A wide keycap at the right end of a keyboard's letter rows. Fingers often hit its outer end, and it must still go down evenly. Heights are from the upper face of the key well's floor; other distances are from the cap's centre.

- Space: 52.25 x 19 mm, with caps beside it.
- Guide at the centre: 7.3 mm square bore from −3 to +7 mm, with ledges at front and rear, 3.6 mm wide and 6.1 mm apart, from −1.8 to 0 mm.
- Dome below: 7 mm crown, free height −3.2 mm, pressed 0.3 mm at rest; its wall folds up 1 mm at full travel.
- Travel 3.5 mm.
- Levelling wire, 1.2 mm thick: pivots at height 0, 5.8 mm in front of the centre. Its two legs point rearward, 16.5 mm either side, and swing 11 degrees up and down.
- Slots through the floor for the legs and what holds them: 5.2 mm wide, centred 16.5 mm either side, from 6.5 mm in front of the centre to 6.5 mm behind it. The space under them is free down to −7.4 mm.
- Neighbouring tops: 12.7 mm high, falling 8 degrees to the rear.
- 3,000 a year.

An end press is the problem here. The plunger has 0.3 mm of total play in a 10 mm guide, so the end of the cap, 25.6 mm out, could drop about 0.8 mm and then jam. The wire has to carry the press across, and the cap must hold its legs closely.

I mould two forks into the ABS shell at 16.5 mm either side, 3.25 mm behind the centre. Each has a 1.4 mm notch for the 1.2 mm wire. The notch grips on a land only 0.4 mm long and flares behind it, so the leg can swing. A rib ties each fork to the cap's end wall.

The shell is 51.25 x 18 mm at its foot, with 1.2 mm walls, and its top matches the neighbours' height and slope. The central plunger is a 7 mm square H. Two barbed legs hold it under the ledges, a shoulder stops it after 3.5 mm, and a round nose presses the dome.

CAD program (CadQuery, mm):

```python
"""Right shift key. Z = 0 is the foot of its shell, 4 mm above the well's floor at rest; +Y points to the rear."""

from math import radians, tan
import cadquery as cq

KB_W = 396
WELL_Z = 17.5
WELL_T = 1.8
CATCH_Z = WELL_Z - WELL_T
PITCH = 19
TRAVEL = 3.5
WIDTH, DEPTH = 2.75, 1  # in key pitches
HEIGHT, TILT = 8.7, -8
CAP_Z, CAP_GAP, CAP_WALL, CAP_ROOF, DISH = 21.5, 0.5, 1.2, 1.4, 0.6
CAP_SLOPE = (3, 3.3, 1.2)  # how far the top lies in: sides, front, back
STEM, STEM_BORE, STEM_WEB = 7, (4.8, 1.4), 1  # the plunger is an H, whose web presses the middle of the dome's crown
LEG, LEG_W, BARB_H = 2.9, 2.6, 1.7  # a hooked leg in each side of the H
NOSE_H = 1.4  # the H ends in a nose as round as the dome's crown; the dome's wall folds up 1 high beside it
WIRE_D = 1.2
EYE, EYE_Y, EYE_NOTCH, EYE_LAND = (4.2, 1.1), 3.25, 1.4, 0.4  # the cap's forks for the wire
WIRE_SPAN = 33
CROWN_D = 7


def block(size, z0, z1, places=((0, 0),), draft=0.5):
    """Drafted blocks, or round posts if size is a diameter: full size at z0, narrower toward z1."""
    way = 1 if z1 > z0 else -1
    plane = cq.Plane(origin=(0, 0, z0), xDir=(1, 0, 0), normal=(0, 0, way))
    spots = cq.Workplane(plane).pushPoints([(x, way * y) for x, y in places])
    outline = spots.rect(*size) if isinstance(size, tuple) else spots.circle(size / 2)
    return outline.extrude(abs(z1 - z0), taper=draft)


def cap_top(drop):
    """The cutter for a cap's dished top, or the roof under it."""
    half, sag = WIDTH / 2 * PITCH, 1.3 * DISH
    return (
        cq.Workplane("XZ")
        .moveTo(-half - 1, sag)
        .threePointArc((0, 0), (half + 1, sag))
        .lineTo(half + 1, 10)
        .lineTo(-half - 1, 10)
        .close()
        .extrude(KB_W, both=True)
        .rotate((0, 0, 0), (1, 0, 0), TILT)
        .translate((0, (CAP_SLOPE[1] - CAP_SLOPE[2]) / 2, HEIGHT - drop))
    )


def cap_form(inset):
    outlines = []
    for z, r in ((0, 1), (HEIGHT + 2, 2)):
        side, front, back = (CAP_GAP + inset + s * z / HEIGHT for s in CAP_SLOPE)
        outline = (
            cq.Sketch()
            .rect(WIDTH * PITCH - 2 * side, DEPTH * PITCH - front - back)
            .vertices()
            .fillet(r - inset / 2)
        )
        outlines.append(outline.moved(cq.Location((0, (front - back) / 2, z))))
    form = cq.Workplane("XY").placeSketch(*outlines).loft(ruled=True)
    return form.cut(cap_top(CAP_ROOF if inset else 0))


def eye_notch(x, y):
    """Takes a wire's leg on a short land, and flares so that the leg can swing; it is open toward +x."""
    h, z = EYE_NOTCH / 2, WELL_Z + TRAVEL / 2 - CAP_Z
    half = [(-EYE_LAND, h), (EYE_LAND / 2, h), (EYE[1], h + 0.25)]
    return (
        cq.Workplane("YZ", origin=(x - WIRE_D / 2 - 0.3, y, 0))
        .polyline([(v, z - w) for v, w in half] + [(v, z + w) for v, w in reversed(half)])
        .close()
        .extrude(EYE[0] - 1)
    )


def eyes(span, top):
    """Two forks, each on a rib that runs out to the cap's wall."""
    y, thick = EYE_Y + (EYE[1] - EYE_LAND) / 2, EYE[1] + 0.2
    return (
        block((EYE[0] + 0.2, thick), top, WELL_Z + TRAVEL / 2 - CAP_Z - 2, [(span / 2, y)])
        .union(block((PITCH, thick), top, 0.5, [((span + PITCH) / 2, y)]))
        .cut(eye_notch(span / 2, EYE_Y))
        .mirror("YZ", union=True)
    )


top = HEIGHT + 2
shoulder, catch = WELL_Z + TRAVEL - CAP_Z, CATCH_Z - CAP_Z
tip, slit = catch - BARB_H, (STEM_BORE[0] - LEG_W) / 2

leg_relief = (
    cq.Workplane("YZ")
    .polyline([(LEG, shoulder), (LEG, catch), (STEM, catch), (STEM, shoulder)])
    .close()
    .polyline([(LEG - 0.1, tip), (STEM, tip), (STEM, catch - 0.5), (STEM / 2, catch - 0.5)])
    .close()
    .extrude((LEG_W + slit) / 2, both=True)
)
# the flanges' corners stand back from the nose
nose_relief = block(
    (STEM - LEG_W - slit, 2 * STEM), tip, tip + NOSE_H, [(s * STEM / 2, 0) for s in (-1, 1)], draft=0
).cut(block(CROWN_D, tip + NOSE_H, tip))

stem = (
    block((STEM + 2 * (top - shoulder) * tan(radians(0.5)),) * 2, top, tip)
    .cut(block(STEM_BORE, tip, top, [(0, s * (STEM_WEB + STEM_BORE[1]) / 2) for s in (-1, 1)]))
    .cut(block((slit, 3), tip, shoulder, [(i * (LEG_W + slit) / 2, j * LEG) for i in (-1, 1) for j in (-1, 1)]))
    .cut(leg_relief)
    .cut(leg_relief.mirror("XZ"))
    .cut(nose_relief)
)

inside = stem.union(eyes(WIRE_SPAN, top))
below = inside.cut(cq.Workplane("XY").box(100, 100, 100, centered=(True, True, False)))

cap = cap_form(0).faces("%CYLINDER").edges().fillet(0.5)
cap = cap.cut(cap_form(CAP_WALL).cut(inside)).union(below)

result = cap
```
